- Sits between the belly keys of a toy robot and their circuit board. It must take a child's hard push, so that the switches don't.
- Datum: the board's front face and centre; x across, y up, mm.
- Board: 52 x 34, corners of radius 10.
- Switches: 6 x 6, 3.5 high, at (±21, -0.8) and (±8, 1.2). Each 3.5 plunger with its rubber pad ends 7 high. It clicks after 0.25 of travel; the pad may then give another 0.6.
- Keys: stems at least 8 long rest 7.2 high over the switches. The middle key rocks on two 2.6 pins along y, axis 14.6 high, spanning y 8.6 to 11 and -8.6 to -6.2. The pins need holding from behind.
- Shell: three 5.2 bosses reach the board at (±13, 13) and (0, -13). Guides round the outer keys will be cut to rest on this part.
- 100,000 a year.

Its height does the work. A switch clicks with its pad at 6.75 mm, and the pad may give 0.6 mm more, so the frame's face stands 6.15 mm above the board. There the key lands, and the rest of the push goes through the frame into the board and its screws.

The form is an upturned tray with the board's outline: a 1.4 mm plate on a 1.2 mm rim, which clears the switch bodies by 1.25 mm. Holes of 4.3 mm let the plungers through but are shorter than the key stems, which therefore land on solid plate.

Two posts, 4 x 1.6 mm, rise to 13.15 mm and stop 0.15 mm behind the rocker's pins. They keep the key in its bearings without a further piece.

Three larger holes pass the shell's bosses, so the board's own screws also hold the frame. ABS, injection moulded, parted at the rim.

CAD program (CadQuery, mm):

```python
"""Key frame. In the key board's plane; z = 0 lies on the board."""

import math
import cadquery as cq

RIB = 1.2
PLAY = 0.15
DRAFT = 0.7
BOSS_D = 5.2
ROCKER_H = 14.8
ROCKER_Z = 49.7
ROCKER_Y = -48.6
ROCKER_STEM_X = 8
TRUNNION_D = 2.6
KEY_X = 21
KEY_Z = 47.7
KEY_BOARD_Y, KEY_BOARD_Z, KEY_BOARD = -34, 48.5, (52, 34, 10)
KEY_BOARD_HOLES = [(13, 13), (-13, 13), (0, -13)]
TACT_H = 5
TACT_PLUNGER_D = 3.5
TACT_TRAVEL = 0.25
KEY_GAP, KEY_PAD_T, KEY_SPARE = 0.2, 2, 0.6  # no key presses its switch at rest; after the click a rubber pad gives way until the key lands on the frame, which takes the rest of a hard push
KEY_CLICK = KEY_GAP + TACT_TRAVEL
KEY_TRAVEL = KEY_CLICK + KEY_SPARE
STEM_Y = KEY_BOARD_Y - TACT_H - KEY_PAD_T - KEY_GAP
FRAME_Y = STEM_Y + KEY_TRAVEL
SWITCHES = [(x, z - KEY_BOARD_Z) for x, z in ((-KEY_X, KEY_Z), (-ROCKER_STEM_X, ROCKER_Z), (ROCKER_STEM_X, ROCKER_Z), (KEY_X, KEY_Z))]


def tan(degrees):
    return math.tan(math.radians(degrees))


def slab(z, w, h, length, draft, r):
    """A pad or pocket, w along X by h at its top z, that widens downwards by its draft; r rounds its corners."""
    grow = length * tan(draft)
    outline = cq.Sketch().rect(w + 2 * grow, h + 2 * grow).vertices().fillet(r + grow)
    return cq.Workplane("XY", origin=(0, 0, z - length)).placeSketch(outline).extrude(length, taper=draft)


w, h, r = KEY_BOARD
top = KEY_BOARD_Y - FRAME_Y
frame = slab(top, w, h, top, 1, r).cut(slab(top - 1.4, w - 2 * RIB, h - 2 * RIB, top, 1, r - RIB))

post = KEY_BOARD_Y - ROCKER_Y - TRUNNION_D / 2 - PLAY
post_l = post - top + 0.5
grow = post_l * tan(DRAFT)
posts = (
    cq.Workplane("XY", origin=(0, 0, post - post_l))
    .pushPoints([(0, ROCKER_Z - KEY_BOARD_Z + s * (ROCKER_H / 2 + 1.4)) for s in (1, -1)])
    .rect(4 + 2 * grow, 1.6 + 2 * grow)
    .extrude(post_l, taper=DRAFT)
)

below = cq.Workplane("XY", origin=(0, 0, -1))
plunger_holes = below.pushPoints(SWITCHES).circle((TACT_PLUNGER_D + 0.8) / 2).extrude(top + 2)
boss_holes = below.pushPoints(KEY_BOARD_HOLES).circle((BOSS_D + 0.4) / 2).extrude(top + 2, taper=-DRAFT)

result = frame.union(posts).cut(plunger_holes).cut(boss_holes)
```
